This part closes the aft end of an underwater drone's dry electronics tube at 200 m (2 MPa), in fresh and sea water, and the chassis hangs on it. Datum: centre of its outer face.

- Tube: 101.6 mm outside, bore 97 H8, opened to 98.4 for the first 6 mm; two opposite 3.2 mm holes 3.5 mm from its end.
- Fourteen sealed M10 x 1 fittings outside, 9 mm of thread, heads 17.5 mm across, tightened with a socket spanner 22 mm across its outside.
- Inside, a square board frame that sheds its heat here: 2 mm pins 15.5 mm above and below centre, M3 rods 14.2 mm to each side.
- Rails outside: M3 screws 46.5 mm to each side, 3.5 mm above and below centre.
- Rim, 4 mm from the outer face: an M4 bolt on top pulls up to 1,100 N in hoisting, one below up to 500 N.
- 1,000 a year.

The cap must stand 2 MPa with fourteen holes in it, so I turn it from 6061-T6 and anodise it. The floor is 8 mm thick: as a solid plate it sees 1.24 x 2 x (49.5 / 8)² = 95 MPa, and about twice that at a hole's edge, against 275 MPa yield.

Ten fittings sit on a radius of 35.5 mm and four on 15 mm. The closest are 20.8 mm apart; the socket beside a neighbour's head needs 19.8.

A spigot 18 mm long carries two 93 x 2 O-rings, squeezed by a fifth. Ahead of the flange it steps up to fill the tube's wider mouth. The wall there is 7.6 mm, enough for blind M3 threads behind the tube's holes. Those screws keep the cap from turning and from sliding out on deck; under water the pressure holds it home.

Every other thread is blind too, so the fittings and the spigot are the only leak paths.

The part in build123d (millimetres):

```python
"""Rear cap."""

from collections import namedtuple
from build123d import *

X, Y, Z = Vector(1, 0, 0), Vector(0, 1, 0), Vector(0, 0, 1)
SIDES = (1, -1)  # port, starboard
COARSE = {2: 0.4, 2.5: 0.45, 3: 0.5, 4: 0.7}
Bore = namedtuple("Bore", "at along d depth pitch blind sink reamed", defaults=(0, False, 0, False))
Turned = namedtuple("Turned", "outer inner grooves threads", defaults=((), (), ()))  # contours (r, z[, arc radius]) with z rising; grooves (r, z, z)
CORE_Z = 82
CORE_REAR = -11
CORE_R = 50.8
SEAL_R = 48.5
MOUTH_R, MOUTH_DEEP = 49.2, 6  # the screw holes open into a counterbore that the O-rings pass without touching
CAP_T, CAP_DEEP, CAP_BORE_R, CAP_SKIRT_R, CAP_SCREW_Z = 8, 26, 41.5, 45.2, -11.5
SPIGOT = [(SEAL_R - 0.5, -CAP_DEEP), (SEAL_R - 0.04, 1 - CAP_DEEP), (SEAL_R - 0.04, -CAP_T - MOUTH_DEEP - 0.7), (MOUTH_R - 0.06, -CAP_T - MOUTH_DEEP), (MOUTH_R - 0.06, -CAP_T), (CORE_R, -CAP_T), (CORE_R, -0.5), (CORE_R - 0.5, 0)]
SKIRT = [(CAP_SKIRT_R, -CAP_DEEP), (CAP_SKIRT_R, -15), (CAP_BORE_R, -14)]
SEAL_GLAND = 1.6  # for O-rings 93 x 2, squeezed by a fifth
SEAL_GROOVES = [(SEAL_R - SEAL_GLAND, z, z + 2.7) for z in (-24.1, -19.9)]
REAR_CAP = Turned(SPIGOT, SKIRT + [(CAP_BORE_R, -CAP_T), (0, -CAP_T), (0, 0)], SEAL_GROOVES)
OUTER_PORTS = ["accessory", "port battery", "fore port", "mid port", "aft port", "lamps", "aft starboard", "mid starboard", "fore starboard", "starboard battery"]  # from the top round to port
INNER_PORTS = ["tether", "log", "depth", "brow"]
PORT_RINGS = [(OUTER_PORTS, 35.5, 0), (INNER_PORTS, 15, 45)]  # radius, first angle: about 21 apart, which lets a socket spanner in
CARRIER_FRONT = -139
TIE_ROD_X = 14.2
PIN_D = 2
PIN_LENGTH = 8
PIN_DEEP = 4
PIN_Z = 15.5


def sided(point, side):
    return Vector(side * Vector(point).X, Vector(point).Y, Vector(point).Z)


def pairs(*points):
    return [sided(p, s) for p in points for s in SIDES]


def tapped(at, along, d, depth, blind=False, pitch=0):
    return Bore(Vector(at), Vector(along), d, depth, pitch or COARSE[d], blind)


REAR = Plane((0, CORE_REAR, CORE_Z), x_dir=-X, z_dir=Y)
SOCKET_PLANES = {name: Plane(REAR.origin + way * r, x_dir=way, z_dir=Y) for names, r, first in PORT_RINGS for k, name in enumerate(names) for way in [Z.rotate(Axis.Y, first + k * 360 / len(names))]}
RAIL_CAP_FIXINGS = pairs((46.5, CORE_REAR, 85.5), (46.5, CORE_REAR, 78.5))
TIE_RODS = pairs((TIE_ROD_X, CORE_REAR - CAP_T, CORE_Z))
CAP_PINS, CAMERA_PINS = ([Vector(0, y, CORE_Z + s * PIN_Z) for s in SIDES] for y in (CORE_REAR - CAP_T, CARRIER_FRONT))
CAP_SCREW_HOLES = [tapped((s * MOUTH_R, 0, CAP_SCREW_Z), X * -s, 3, 5.2, True) for s in SIDES]
REAR_CAP_HOLES = [*CAP_SCREW_HOLES, *(tapped(REAR.to_local_coords(p.origin), -Z, 10, CAP_T, pitch=1) for p in SOCKET_PLANES.values()),  # M10 x 1 bulkhead fittings
                  *(tapped(REAR.to_local_coords(p), -Z, 3, 5.8, True) for p in RAIL_CAP_FIXINGS), *(Bore(REAR.to_local_coords(p), Z, PIN_D + 0.03, PIN_LENGTH - PIN_DEEP + 0.3, blind=True, reamed=True) for p in CAP_PINS),
                  *(tapped(REAR.to_local_coords(p), Z, 3, 5, True) for p in TIE_RODS), *(tapped((0, s * CORE_R, -CAP_T / 2), Y * -s, 4, 7.1, True) for s in SIDES)]


def section(points):
    """A half section in the XZ plane; a third number is the radius of the arc that ends at that point."""
    with BuildSketch(Plane.XZ) as sketch:
        with BuildLine():
            for a, b in zip(points, [*points[1:], points[0]]):
                if len(b) > 2:
                    RadiusArc(a[:2], b[:2], -b[2])
                else:
                    Line(a[:2], b)
        make_face()
    return sketch.sketch


def turn(piece):
    inner = piece.inner or [(0, piece.outer[0][1]), (0, piece.outer[-1][1])]
    revolve(section([*piece.outer, *inner[::-1]]), Axis.Z)
    for r, low, high in piece.grooves:
        revolve(section([(r, low), (r + 3, low), (r + 3, high), (r, high)]), Axis.Z, mode=Mode.SUBTRACT)
    for t in piece.threads:
        if not t.male:
            add(Solid.make_cylinder(t.d / 2, abs(t.end - t.start), Plane.XY.offset(min(t.start, t.end))), mode=Mode.SUBTRACT)


def drill(holes):
    tools = []
    for h in holes:
        start = Plane(h.at - h.along * 0.3, z_dir=h.along)
        tools.append(Solid.make_cylinder(h.d / 2, h.depth + (0.3 if h.blind else 0.6), start))
        if h.blind and h.pitch:
            tools.append(Solid.make_cylinder((h.d - h.pitch) / 2, h.depth + 0.3 + 1.6 * h.pitch, start))
        if h.sink:
            tools.append(Solid.make_cone(h.sink / 2 + 0.3, 0, h.sink / 2 + 0.3, start))
    add(tools, mode=Mode.SUBTRACT)


piece = REAR_CAP
holes = REAR_CAP_HOLES

with BuildPart() as part:
    turn(piece)
    if holes:
        drill(holes)

result = part.part
```
